Datum: rotor axis at the split plane; x outward, z up.
- Upper half of the housing at a drone arm's end. It carries one motor and encloses its controller; a lower half closes it at z = 0.
- Arm tube: 30 mm outside, along x, ending at x = -49. Two 7 mm cables come out of it.
- Motor on top: four M4 threads on a 34 mm circle, at 45°; a 24 mm centring bore, 2.5 mm deep. Its 15 mm shaft cap turns 1 mm below its face.
- Three motor leads pass through an 18 x 6 mm slot at y = 36.6, in a rubber seal. Its flange, 20.6 x 8.6 mm and 2 mm thick, is squeezed by a fifth under the motor.
- Controller: 56 x 50 x 11.5 mm, potted, IP67, cooled through its top face; M3 screws at (20, 21.5) and (-20, -21.5).
- Lamp lens at x = 49, with M2.5 screws at y = ±20, z = 13.5.
- Thrust 160 N for both halves together; motor torque 3 N m.
- Rain. 400 a year.

The controller sheds its heat through its top face, so the housing itself is the heat sink: 6061-T6, milled from a block.

The half is 17 mm high. Under a 4 mm floor it has a round room of 42 mm radius, 13 mm deep, which leaves 1.5 mm between controller and split plane. The floor is thick enough to sink the heads of the motor's M4 screws, which would otherwise hold the controller off it.

On top, a 23.94 mm ring centres the motor, and a recess inside it clears the shaft cap.

The neck is 34 mm wide, with at least 2 mm of metal round the tube. Its split face is cut back by 0.3 mm, so that four M3 screws squeeze the tube and not the other half. A rivet hole at x = -82 pins the neck against turning. Four more lugs close the round body.

The model, in FreeCAD:

```python
"""Upper pod."""

import math
import FreeCAD as App
import Part
from FreeCAD import Vector

SIDES = (-1, 1)
M3_CLEAR = 3.4
M4_CLEAR = 4.5
RIVET_HOLE = 4.1
BREAK = 0.5
SINK_D = 9.2
CUTTER_R = 3.2  # inside corners left by a 6 mm cutter
TUBE_D = 30
POD_R, POD_H, POD_WALL, POD_FLOOR = 45, 17, 3, 4
NECK_L, NECK_W, NECK_BLEND, NECK_CHAMFER, NECK_CHAMFER_END = 90, 34, 5, 9, -54
TUBE_STOP, CLAMP_GAP, NECK_RIVET, NECK_HOLE = -49, 0.3, -82, (-61, 3)
CLAMP_X = (-81, -60.5)
CLAMP_Y = 20.5
LUG_R = 50
LUG_ANGLE = 60
LUG_W = 7.4
LUG_UPPER = 4
LUG_PAD = 46.4, 9.5  # the step over each of the round body's lugs: radius, height
NOSE_X, NOSE_W, LAMP_ROOM, CABLE_WAY = 49, 47, (30, 9), (22, 10)
LENS_Y = 20
LENS_Z = 13.5
LENS_THREAD = 6.5
ESC_SCREW = (20, 21.5)
LEAD_Y = 36.6
LEAD_SLOT = (18, 6)
LEAD_RECESS = 1.6
LEAD_RECESS_RIM = 1.6
MOTOR_PILOT, POD_RECESS = (23.94, 17, 1.2), 2.5  # outside, inside, height; room for the shaft's cap
MOTOR_PCD = 34


def polar(r, angle):
    return r * math.cos(math.radians(angle)), r * math.sin(math.radians(angle))


def mirrored(x, y):
    return [(i * x, j * y) for i in SIDES for j in SIDES]


ESC_SCREWS = [(s * ESC_SCREW[0], s * ESC_SCREW[1]) for s in SIDES]
POD_SCREWS = [(x, s * CLAMP_Y) for x in CLAMP_X for s in SIDES] + mirrored(*polar(LUG_R, LUG_ANGLE))
MOTOR_SCREWS = mirrored(*polar(MOTOR_PCD / 2, 45))


def slot(length, width, height):
    """A slot along x, its length taken between the centres of its ends."""
    a, r = length / 2, width / 2
    outline = [
        Part.LineSegment(Vector(-a, -r, 0), Vector(a, -r, 0)),
        Part.Arc(Vector(a, -r, 0), Vector(a + r, 0, 0), Vector(a, r, 0)),
        Part.LineSegment(Vector(a, r, 0), Vector(-a, r, 0)),
        Part.Arc(Vector(-a, r, 0), Vector(-a - r, 0, 0), Vector(-a, -r, 0)),
    ]
    wire = Part.Wire([g.toShape() for g in outline])
    return Part.Face(wire).extrude(Vector(0, 0, height))


def upright_edges(shape):
    """The vertical edges, each with its x and y."""
    found = []
    for e in shape.Edges:
        if len(e.Vertexes) == 2:
            a, b = (v.Point for v in e.Vertexes)
            if math.hypot(a.x - b.x, a.y - b.y) < 0.001:
                found.append((e, a.x, a.y))
    return found


def pod_outline(height, lugs=False):
    plan = Part.makeCylinder(POD_R, height).multiFuse([
        Part.makeBox(NECK_L, NECK_W, height, Vector(-NECK_L, -NECK_W / 2, 0)),
        Part.makeBox(NOSE_X, NOSE_W, height, Vector(0, -NOSE_W / 2, 0)),
    ]).removeSplitter()
    corners = [e for e, x, y in upright_edges(plan) if abs(math.hypot(x, y) - POD_R) < 0.01]
    plan = plan.makeFillet(NECK_BLEND, corners)
    if lugs:
        before = {(round(x, 2), round(y, 2)) for e, x, y in upright_edges(plan)}
        slots = []
        for x in CLAMP_X:
            clamp = slot(2 * CLAMP_Y + 1, LUG_W, height)
            slots.append(clamp.rotated(Vector(0, 0, 0), Vector(0, 0, 1), 90).translated(Vector(x, 0, 0)))
        for s in SIDES:
            arm = slot(2 * LUG_R, LUG_W, height)
            slots.append(arm.rotated(Vector(0, 0, 0), Vector(0, 0, 1), s * LUG_ANGLE))
        plan = plan.multiFuse(slots).removeSplitter()
        roots = [(e, x, y) for e, x, y in upright_edges(plan)
                 if abs(math.hypot(x, y) - POD_R) < 0.01 or abs(abs(y) - NECK_W / 2) < 0.01]
        plan = plan.makeFillet(CUTTER_R, [e for e, x, y in roots if (round(x, 2), round(y, 2)) not in before])
    return plan


def lug_pads(height):
    return pod_outline(height, lugs=True).common(Part.makeCylinder(LUG_PAD[0], height))


def lead_slot(height, z, rim=0):
    """The three phase leads pass here from the controller to the windings."""
    length, width = LEAD_SLOT
    return slot(length - width, width + 2 * rim, height).translated(Vector(0, LEAD_Y, z))


def hole(x, y, d):
    return Part.makeCylinder(d / 2, POD_H + 2, Vector(x, y, -1))


lug = LUG_UPPER
screw_hole = M3_CLEAR
neck_holes = [(NECK_RIVET, RIVET_HOLE), NECK_HOLE]

pod = pod_outline(POD_H)
pod = pod.fuse(pod_outline(lug, lugs=True)).removeSplitter()
pod = pod.fuse(lug_pads(LUG_PAD[1])).removeSplitter()

for s in SIDES:  # the neck's facets, which run out round
    y, reach = s * (NECK_W / 2 + BREAK), NECK_CHAMFER + BREAK
    tip = Vector(NECK_CHAMFER_END, y, POD_H - reach)
    facet = Part.Face(Part.makePolygon([
        tip,
        Vector(NECK_CHAMFER_END, y + reach, POD_H),
        Vector(NECK_CHAMFER_END, y - reach, POD_H),
        tip,
    ]))
    pod = pod.cut(facet.extrude(Vector(-NECK_L, 0, 0)))
    pod = pod.cut(Part.makeCone(0, reach, reach, tip).rotated(tip, Vector(0, 0, 1), 180))

pod = pod.cut(Part.makeCylinder(POD_R - POD_WALL, POD_H - POD_FLOOR))  # room for the controller
pod = pod.cut(Part.makeBox(NOSE_X, *LAMP_ROOM, Vector(0, -LAMP_ROOM[0] / 2, 0)))
pod = pod.cut(Part.makeBox(NECK_L, *CABLE_WAY, Vector(-NECK_L, -CABLE_WAY[0] / 2, 0)))

pod = pod.cut(Part.makeCylinder(TUBE_D / 2, NECK_L, Vector(TUBE_STOP, 0, 0), Vector(-1, 0, 0)))
# so that the screws squeeze the tube
pod = pod.cut(Part.makeBox(NECK_L, 2 * POD_R, 2 * CLAMP_GAP, Vector(TUBE_STOP - NECK_L, -POD_R, -CLAMP_GAP)))

for x, y in POD_SCREWS:
    pod = pod.cut(hole(x, y, screw_hole))
for x, y in ESC_SCREWS:
    pod = pod.cut(hole(x, y, 3))  # M3
for x, d in neck_holes:
    pod = pod.cut(hole(x, 0, d))

pod = pod.cut(lead_slot(POD_H, 0))
pod = pod.cut(lead_slot(LEAD_RECESS, POD_H - LEAD_RECESS, LEAD_RECESS_RIM))

outside, inside, height = MOTOR_PILOT
pod = pod.fuse(Part.makeCylinder(outside / 2, height, Vector(0, 0, POD_H)))
pod = pod.cut(Part.makeCylinder(inside / 2, POD_RECESS + height, Vector(0, 0, POD_H - POD_RECESS)))

for x, y in MOTOR_SCREWS:
    seat = Vector(x, y, POD_H - POD_FLOOR)
    pod = pod.cut(Part.makeCylinder(M4_CLEAR / 2, POD_FLOOR, seat))
    pod = pod.cut(Part.makeCone(SINK_D / 2, M4_CLEAR / 2, (SINK_D - M4_CLEAR) / 2, seat))

for s in SIDES:
    # M2.5
    pod = pod.cut(Part.makeCylinder(1.25, LENS_THREAD, Vector(NOSE_X, s * LENS_Y, LENS_Z), Vector(-1, 0, 0)))

result = pod.removeSplitter()
Part.show(result)
```
